Closes a greased gear case behind a robot's elbow and carries three 1 kW motors.

- Datum: the forearm shaft's axis on the case's face; Y across, Z up.
- Motors: 90 mm square, pilot 80, four M6 on 100, at (0, −195.5) and (±47, −70.8). Each comes off with its pinion, up to 77 mm across.
- Shaft end at the datum: ball bearing 12 x 28 x 8, clamped by a cap with a 28 mm spigot, 6 mm long, and three M4 on 38.
- Cables pass in a 50 mm duct at (74, −208). The bracket that they are tied to takes two M4 at (66, −166) and (82, −166).
- Two M6 pillars at (±57, −133) hold an outer hood. Its inside leaves 218 mm of width, from Z 104 to −267, with bevelled corners.
- Gear centres must hold when the cover is refitted.
- The motors' heat has to reach the aluminium case.
- Grease goes in and out here.
- 300 a year.

Three motors and a bearing must keep exact gear centres, so they share one flat plate, with their seats milled in one set-up. Precision-milled aluminium plate is flat as bought and leads the motors' heat into the case. The laser cuts the outline and the duct's hole.

The bearing settles the thickness: a 2 mm shoulder, the 8 mm ring and the cap's 6 mm spigot make 16 mm. That also gives the M6 threads for motors and pillars their full length.

The motor bores go through at 80 mm, so a 77 mm pinion leaves with its motor. The two upper bores are 94 mm apart and keep a 14 mm web between them.

Eight M6 screws hold the plate, and two 6 mm dowels bring it back to the same place. The dowel holes are reamed through cover and case together. A nipple thread near the top and an outlet lower down let fresh grease push the old past the gears.

CAD program (CadQuery, mm):

```python
"""Gear cover. The origin lies on the elbow's axis, J3: the brief's datum is at x = -148, z = 170, and the motors sit on the -x side."""

import math
import cadquery as cq

ELBOW_OFFSET = 170  # J3 to the forearm's axis
J4_AT = (0, ELBOW_OFFSET)
CENTRE = (0, 0)
DRAFT = 1.5
LEAD = 0.5
TAPER = math.tan(math.radians(DRAFT))
PITCH = {4: 0.7}  # ISO 261
CLEARANCE = {6: 6.6}  # ISO 273


def circle_of(diameter, angles, centre=CENTRE):
    """Spots on a bolt circle."""
    return [(centre[0] + diameter / 2 * math.cos(math.radians(a)), centre[1] + diameter / 2 * math.sin(math.radians(a))) for a in angles]


def spaced(count, first=0):
    return [first + 360 * k / count for k in range(count)]


def both_sides(spots):
    """The spots, then their mirror images in the opposite order."""
    return [*spots, *[(-u, v) for u, v in reversed(spots) if u]]


MOTOR_PILOT, MOTOR_CIRCLE = 80, 100
GEAR_FACE = -148
HALF, BOTTOM, TOP, UPPER, LOWER = 114, -100, 278, 48, 32  # half width, bottom, top, upper facet, lower facet
COVER_LIP = 5
FACET_ROUND = 16
J4_WHEEL_COUNT, IDLER_COUNT, J4_PINION_COUNT = 75, 143, 30  # module 1
SHAFT_PINION_COUNT, SHAFT_WHEEL_COUNT, MOTOR_SPREAD = 75, 95, 47  # module 1
IDLER_AT = (0, ELBOW_OFFSET - (J4_WHEEL_COUNT + IDLER_COUNT) / 2)
MOTOR_DROP = math.sqrt(((SHAFT_PINION_COUNT + SHAFT_WHEEL_COUNT) / 2) ** 2 - MOTOR_SPREAD**2)
WRIST_MOTORS_AT = {"J4": (0, IDLER_AT[1] - (IDLER_COUNT + J4_PINION_COUNT) / 2),
                   "J5": (-MOTOR_SPREAD, ELBOW_OFFSET - MOTOR_DROP), "J6": (MOTOR_SPREAD, ELBOW_OFFSET - MOTOR_DROP)}
DUCT, DUCT_AT = 50, (74, -38)
GEAR_COVER_SPOTS = both_sides([(68, 249), (100, 128), (97, 28), (45, -80)])
GEAR_COVER_DOWELS = [(98, 205), (-84, 10)]
GEAR_COVER_THICK, POST_SPOTS = 16, both_sides([(57, 37)])
GEAR_COVER_BACK = GEAR_FACE - GEAR_COVER_THICK
TAIL_SEAT = GEAR_FACE - 2  # the J6 shaft's bearing is clamped against this shoulder of the cover by a cap
CAP_SPOTS = circle_of(38, spaced(3), J4_AT)
BRACKET_SPOTS = [(66, 4), (82, 4)]
MOTOR_SPOTS = [spot for centre in WRIST_MOTORS_AT.values() for spot in circle_of(MOTOR_CIRCLE, spaced(4, 45), centre)]
GREASE_INLET, GREASE_OUTLET = (0, 240), (-25, 37)


def facets(half, bottom, top, upper, lower, wall=0):
    """The corners of the elbow's eight-sided section; roof and belly are crowned for draft."""
    half, bottom, top, upper, lower = half - wall, bottom + wall, top - wall, upper - 0.6 * wall, lower - 0.6 * wall
    side = [(half - lower, bottom), (half, bottom + lower), (half, top - upper), (half - upper, top)]
    return both_sides([(0, bottom - TAPER * (half - lower)), *side, (0, top + TAPER * (half - upper))])


def tapped_hole(size, depth):
    """A blind thread from the back, plain at the major diameter; under it the tap drill goes three pitches on."""
    radius, pitch = size / 2, PITCH[size]
    core, floor = radius - pitch / 2, depth + 3 * pitch
    return (
        cq.Workplane("XY", origin=(GEAR_COVER_BACK, 0, 0))
        .polyline([(0, 0), (0, radius), (depth, radius), (depth, core), (floor, core), (floor + 0.36 * core, 0)])
        .close()
        .revolve(360, (0, 0), (1, 0))
    )


wall = COVER_LIP + 2
cover = (
    cq.Workplane("YZ", origin=(GEAR_COVER_BACK, 0, 0))
    .polyline(facets(HALF, BOTTOM, TOP, UPPER, LOWER, wall))
    .close()
    .extrude(GEAR_COVER_THICK)
    .edges("|X")
    .filter(lambda e: abs(e.Center().y) > 1)
    .fillet(FACET_ROUND - wall)
)

# shaft bearing and motor pilots, with their leads
cover = (
    cover.pushPoints([J4_AT]).circle(28 / 2).cutBlind(TAIL_SEAT - GEAR_COVER_BACK)
    .pushPoints(list(WRIST_MOTORS_AT.values())).circle(MOTOR_PILOT / 2).cutThruAll()
    .faces("<X").edges("%CIRCLE")
    .filter(lambda e: e.radius() > 13)
    .chamfer(LEAD)
)

# shaft passage, duct and through holes
cover = (
    cover.pushPoints([J4_AT]).circle(23 / 2).cutThruAll()
    .pushPoints([DUCT_AT]).circle(DUCT / 2).cutThruAll()
    .pushPoints(GEAR_COVER_DOWELS).circle(6 / 2).cutThruAll()
    .pushPoints(GEAR_COVER_SPOTS).circle(CLEARANCE[6] / 2).cutThruAll()
    .pushPoints(MOTOR_SPOTS + POST_SPOTS + [GREASE_INLET]).circle(6 / 2).cutThruAll()
    .pushPoints([GREASE_OUTLET]).circle(10 / 2).cutThruAll()
)

# threads for the bearing cap and the bracket
thread = tapped_hole(4, 10)
for y, z in CAP_SPOTS + BRACKET_SPOTS:
    cover = cover.cut(thread.translate((0, y, z)))

result = cover
```
